On the lid of a benchtop centrifuge sits a hood with a 150 W halogen lamp and a fan. The hood is a folded strip of 1.5 mm aluminium 5052, open at both flanks. Design the plate that closes a flank but lets the fan's air through. Both flanks are alike, so at 300 machines we need 600 a year.

The hood's inner outline is a symmetrical trapezoid, 52 mm high, 194.2 mm wide at the bottom and 174.8 mm at the top, with 1.5 mm inside radii. The hood reaches 45 mm to each side of its middle plane. Nuts inside reach out to 42.2 mm from that plane, and the plate must stay clear of them.

The fan moves 21 m³/h through a ring of 29 cm². The two plates together should not choke it. There are mains parts behind them, so no finger may get in. The plate is permanently fixed, gets hot and meets ethanol splashes.

The plate fills the hood's inner outline, with its corners rounded to 1.5 mm to sit in the folds. It is laser cut from 1.5 mm aluminium 5052, the hood's own alloy and thickness, so the two weld well and take one powder coat together. The outline is symmetrical, so one blank fits either flank.

Set back 0.5 mm from the hood's edge to leave room for the weld, the plate's inner face lies 43 mm from the middle plane. That is 0.8 mm clear of the nuts.

Air passes through 20 upright slots of 36 x 3 mm. Each opens 106 mm², so two plates give 42 cm² against the fan's 29 cm². At full flow the air warms by about 150 / (0.0058 × 1,200) = 22 K.

Slots 3 mm wide keep fingers away from the lamp's mains parts. At a pitch of 7.8 mm, 4.8 mm of metal stays between them.

CAD program (build123d, mm):

```python
"""Lamp side.

y = 0 is the middle of the plate's thickness, which sits 43.75 to either side of the hood's middle plane.
z = 0 is the underside of the hood, 1.5 below the plate's lower edge.
"""

from build123d import *

LT = 1.5
HOOD_L = 196
HOOD_H = 55
HOOD_LEAN = 10
CUT = Mode.SUBTRACT
HOOD_HALF = [(HOOD_L / 2 - HOOD_LEAN, HOOD_H - LT / 2), (HOOD_L / 2, LT / 2), (HOOD_L / 2 - 17, LT / 2)]
HOOD_LINE = [(-x, z) for x, z in HOOD_HALF[::-1]] + HOOD_HALF

with BuildPart() as side:
    with BuildSketch(Plane.XZ) as flat:
        Polygon(*HOOD_LINE[1:-1], align=None)
        offset(amount=-LT / 2, kind=Kind.INTERSECTION)
        fillet(flat.vertices(), LT)
        with Locations((0, HOOD_H / 2 - 2)):
            with GridLocations(7.8, 0, 20, 1):
                SlotOverall(36, 3, rotation=90, mode=CUT)
    extrude(amount=LT / 2, both=True)

result = side.part
```
